The canopy covers the wiring on top of a toy quadcopter and receives its plug-in sensor head. Take x from the centre plane, z from the ground, y forward.

- Body: flat at z 43.5 up to y 51.5, ramp to z 55.5 at y 56, flat beyond. Screws, 1.4 mm, from below at x ±8, y 36 and x 0, y 87.
- Head: stalk 13.4 x 10, corners 1.5, centred on y 68, foot at z 63. Snap tongues, 6 wide behind and 4.6 ahead, and seven pins at 1.27 pitch pass down through.
- Pin socket: 9.3 x 2.1, z 55.5 to 61.95.
- Power button: 8 mm, y 48, top z 63.8; its 9.8 mm flange, top z 59, may rise 0.4.
- Light guide: two strips, x 4.3 to 6.7 at y 3.5, running to x 8.4 to 11 at y 27.
- Folded rotor blades: nearest tip underside z 61, 11 mm from the centre plane at y 48.

It is a visible part; we build 100,000 a year.

A folded blade tip passes 11 mm from the centre at z 61, so the section has a round crown that falls away there. The flanks lean 1.5°, which also lets the part leave its mould. I make it in ABS with a 0.9 mm skin, since it carries little besides the head.

The stalk sits in a pocket with 0.12 mm of play on each side at its foot. The pocket's 1 mm floor has two slots for the tongues and one for the pins. A collar under the floor holds the pin socket in line.

The button runs in a bore about 0.15 mm clear all round. The boss around that bore ends 0.4 mm above the flange and keeps the button in. Three cored bosses take the screws from below, so no screw shows. The cores go 5 mm deep and the two bosses at y 36 are 15 mm tall, so each meets the 0.9 mm skin as a solid 3.5 mm post. The boss at y 87 is shorter, but a plain crown would have 2.1 mm of plastic above its core. All three would leave a sink mark there. Deeper cores wouldn't save the two at y 36: a pin 15 mm long and 0.8 mm thick at its tip would bend as the mould fills, and the ring round it, with a 1.3 mm wall, would still be thicker than the skin. So the crown has a round dish over each boss, 4.5 mm across and 0.3 mm deep. It reaches 0.5 mm past the post, where 0.6 mm of skin is left, and the mark falls on its floor, inside a crisp edge that looks meant. A raised spine with two fine cross grooves runs forward from the tail.

CAD program (CadQuery, mm):

```python
"""Canopy."""

import math
import cadquery as cq

THIN = 0.9
WALL = 1.0
PIN_DRAFT = 0.6
PILOT_D = 1.1
BOSS_D = 3.2
FRONT_Z = 47
HOUSING_H = 8.5
DECK_Z = 43.5
LID_Z = FRONT_Z + HOUSING_H
DECK_RAMP = (51.5, 56)
CANOPY_ROWS = [(-6, 7.1, 47, 50.2), (1, 8.4, 49.3, 52.1), (12, 10.3, 52.4, 55.7), (24, 12.3, 55, 58.9), (37, 14.1, 56.5, 61.6), (50, 15.1, 57.2, 63.6),
               (63, 15.4, 57.3, 64.8), (75, 15, 57.3, 64.5), (87, 13.6, 57.2, 62.6), (97, 11.8, 57, 60.3), (107, 9.4, 56.8, 58.3)]
SPINE_ROWS = [(1.5, 3.5, 52.3, 52.8), (5, 4.1, 53.9, 54.5), (12, 5.4, 55.9, 56.7), (20, 6.6, 57.5, 58.6), (28, 7.8, 58.9, 60.3)]
SPINE_GROOVES, SPINE_GROOVE_W, SPINE_GROOVE_DEPTH = (3.8, 4.8), 0.5, 0.2
CANOPY_PLAN = [(0, -2.5), (20, 8.6), (20, 94), (0, 105)]
CANOPY_LEAN = 1.5
STRIP = [(4.3, 3.5), (6.7, 3.5), (11, 27), (8.4, 27)]
CANOPY_SCREWS = [(-8, 36, DECK_Z), (8, 36, DECK_Z), (0, 87, LID_Z)]
DISH_D, DISH_DEPTH = 4.5, 0.3  # in the crown over each screw boss
BUTTON_Y, BUTTON_D, BUTTON_TOP = 48, 8, 63.8
BUTTON_FLANGE_Z = 59
BUTTON_PLAY = 0.4
HEAD_Y = 68
STALK_W, STALK_L, STALK_Z, STALK_R = 13.4, 10, 63, 1.5
TONGUE_WS, TONGUE_OUT, HEAD_BARB = (6, 4.6), 4.35, 0.65  # back and front tongue differ, so that the head goes in one way only
PINS = 7
PIN_PITCH = 1.27
HEADER_W = PINS * PIN_PITCH
HEADER_T = 2.1


def tan(angle):
    return math.tan(math.radians(angle))


def both_sides(half):
    """A whole outline from its right half."""
    return [*half, *((-c[0], *c[1:]) for c in reversed(half) if c[0])]


def rect(x0, x1, y0, y1, r=0):
    return [(x0, y0, r), (x1, y0, r), (x1, y1, r), (x0, y1, r)] if not r else [(x0, y0, r), (x1, y0, r), (x1, y1, r), (x0, y1, r)]


def outline(corners, z, inset=0.0):
    """A closed convex wire at height z through corners (x, y, radius), counter-clockwise, moved inward by inset."""
    points, edges, ends = [cq.Vector(c[0], c[1], z) for c in corners], [], []
    for k, here in enumerate(points):
        come, go = (here - points[k - 1]).normalized(), (points[(k + 1) % len(points)] - here).normalized()
        turn = come.getAngle(go)
        left = cq.Vector(-come.y - go.y, come.x + go.x, 0).normalized()
        tip = here + left * (inset / math.cos(turn / 2))
        r = max(corners[k][2] - inset, 0.2) if corners[k][2:] and corners[k][2] else 0
        run = r * math.tan(turn / 2)
        ends.append((tip - come * run, tip + left * (r * (1 / math.cos(turn / 2) - 1)), tip + go * run, r))
    for k, (a, middle, b, r) in enumerate(ends):
        if r:
            edges.append(cq.Edge.makeThreePointArc(a, middle, b))
        edges.append(cq.Edge.makeLine(b, ends[(k + 1) % len(ends)][0]))
    return cq.Wire.assembleEdges(edges)


def prism(corners, z0, z1, lean=0.0, level=None, inset=0.0):
    """A drafted extrusion: the outline holds at level (z0 if left out) and leans inward, going up, by lean."""
    level = z0 if level is None else level
    wires = [outline(corners, z, inset + (z - level) * tan(lean)) for z in (z0, z1)]
    return cq.Workplane(obj=cq.Solid.makeLoft(wires, True))


def rib(corners, tip, root):
    """A rib, or the steel of a slot: its outline holds at the tip and grows toward the root."""
    return prism(corners, min(tip, root), max(tip, root), math.copysign(PIN_DRAFT, tip - root), tip)


def pin(x, y, d, tip, root):
    """A boss, or the core pin of a hole: d at the tip, growing toward the root."""
    height = abs(root - tip)
    return cq.Workplane(obj=cq.Solid.makeCone(d / 2, d / 2 + height * tan(PIN_DRAFT), height,
                                              cq.Vector(x, y, tip), cq.Vector(0, 0, math.copysign(1, root - tip))))


def block(x0, x1, y0, y1, z0, z1):
    return cq.Workplane("XY", origin=(x0, y0, z0)).box(x1 - x0, y1 - y0, z1 - z0, centered=False)


def pilot(x, y, bottom, joint):
    """The cored hole of a thread-forming screw, open at the joint."""
    return pin(x, y, PILOT_D + 0.04 - 2 * abs(joint - bottom) * tan(PIN_DRAFT), bottom, joint + math.copysign(0.5, joint - bottom))


def tongue_slots(out, low, high):
    """Slots for the head's two tongues, with room for them to spring inward."""
    return [block(-width / 2 - 0.25, width / 2 + 0.25, *sorted((HEAD_Y + way * (TONGUE_OUT - WALL - HEAD_BARB - 0.2), HEAD_Y + way * out)), low, high)
            for way, width in zip((-1, 1), TONGUE_WS)]


def arch(y, half, shoulder, crest, wall=0.0):
    """A section of the canopy: two leaning flanks and a round crown."""
    radius = (half ** 2 + (crest - shoulder) ** 2) / (2 * (crest - shoulder))
    centre, radius, half, base = crest - radius, radius - 1.06 * wall, half - 1.04 * wall, DECK_Z - 3 - wall
    shoulder = centre + math.sqrt(radius ** 2 - half ** 2)
    foot = half + (shoulder - base) * tan(CANOPY_LEAN)
    return (
        cq.Workplane("XZ", origin=(0, y, 0))
        .moveTo(-foot, base)
        .lineTo(foot, base)
        .lineTo(half, shoulder)
        .threePointArc((0, centre + radius), (-half, shoulder))
        .close()
        .val()
    )


def vault(rows, wall=0.0):
    """A loft through arches."""
    return cq.Workplane(obj=cq.Solid.makeLoft([arch(*row, wall) for row in rows]))


def canopy_body(wall=0.0):
    return vault(CANOPY_ROWS, wall).intersect(prism(both_sides(CANOPY_PLAN), DECK_Z - 6, 70, CANOPY_LEAN, DECK_Z, wall))


def spine_core():
    """The hollow under the raised spine."""
    return vault(SPINE_ROWS, WALL).intersect(prism(rect(-10, 10, SPINE_GROOVES[-1] + 2, SPINE_ROWS[-1][0] - 1), DECK_Z, 70, PIN_DRAFT))


def canopy_seat():
    """All that lies under the canopy's rim."""
    profile = [(-60, 0), (180, 0), (180, LID_Z), (DECK_RAMP[1], LID_Z), (DECK_RAMP[0], DECK_Z), (-60, DECK_Z)]
    return cq.Workplane("YZ", origin=(-80, 0, 0)).polyline(profile).close().extrude(160)


def head_socket():
    """The pocket for the head's stalk."""
    return rib(rect(-STALK_W / 2 - 0.12, STALK_W / 2 + 0.12, HEAD_Y - STALK_L / 2 - 0.12, HEAD_Y + STALK_L / 2 + 0.12, STALK_R), STALK_Z, 70)


def button_bore():
    return pin(0, BUTTON_Y, BUTTON_D + 0.3, BUTTON_TOP + 1, BUTTON_FLANGE_Z - 0.5)


def make_canopy():
    jack = rect(-HEADER_W / 2 - 0.3, HEADER_W / 2 + 0.3, HEAD_Y - HEADER_T / 2 - 0.1, HEAD_Y + HEADER_T / 2 + 0.1)
    body = canopy_body()

    spine = vault(SPINE_ROWS)
    grooves = spine.translate((0, 0, -SPINE_GROOVE_DEPTH))
    for y in SPINE_GROOVES:
        spine = spine.cut(rib(rect(-3.2, 3.2, y - SPINE_GROOVE_W / 2, y + SPINE_GROOVE_W / 2), 52, 56).cut(grooves))

    fittings = pin(0, BUTTON_Y, BUTTON_D + 2.5, BUTTON_FLANGE_Z + BUTTON_PLAY, 66)
    for x, y, z in CANOPY_SCREWS:
        fittings = fittings.union(pin(x, y, BOSS_D, z, 66))
    fittings = (
        fittings
        .union(rib(rect(-STALK_W / 2 - 1.15, STALK_W / 2 + 1.15, HEAD_Y - STALK_L / 2 - 1.4, HEAD_Y + STALK_L / 2 + 1.4), STALK_Z - WALL, 66))
        .union(prism(jack, STALK_Z - WALL - 2.5, STALK_Z - WALL / 2, inset=-THIN))  # collar round the head's jack
        .cut(prism(jack, STALK_Z - WALL - 3, STALK_Z - WALL))
        .intersect(canopy_body(WALL / 2))
    )

    strip = prism(STRIP, DECK_Z + 6, 62)
    canopy = (
        body.union(spine)
        .cut(canopy_body(THIN))
        .cut(spine_core())
        .cut(canopy_seat())
        .union(fittings)
        .cut(head_socket())
        .cut(button_bore())
        .cut(strip)
        .cut(strip.mirror("YZ"))
    )
    # ways for the head's tongues and pins
    for slot in tongue_slots(STALK_L / 2 + 0.1, STALK_Z - WALL - 0.01, STALK_Z + 0.01):
        canopy = canopy.cut(slot)
    canopy = canopy.cut(block(-HEADER_W / 2 + 0.2, HEADER_W / 2 - 0.2, HEAD_Y - 0.55, HEAD_Y + 0.55, STALK_Z - WALL - 0.01, STALK_Z + 0.01))

    dish_floor = body.translate((0, 0, -DISH_DEPTH))
    for x, y, z in CANOPY_SCREWS:
        canopy = canopy.cut(pilot(x, y, z + 5, z))
        canopy = canopy.cut(pin(x, y, DISH_D, 57, 66).cut(dish_floor))  # the dish hides the boss's sink mark
    return canopy


result = make_canopy()
```
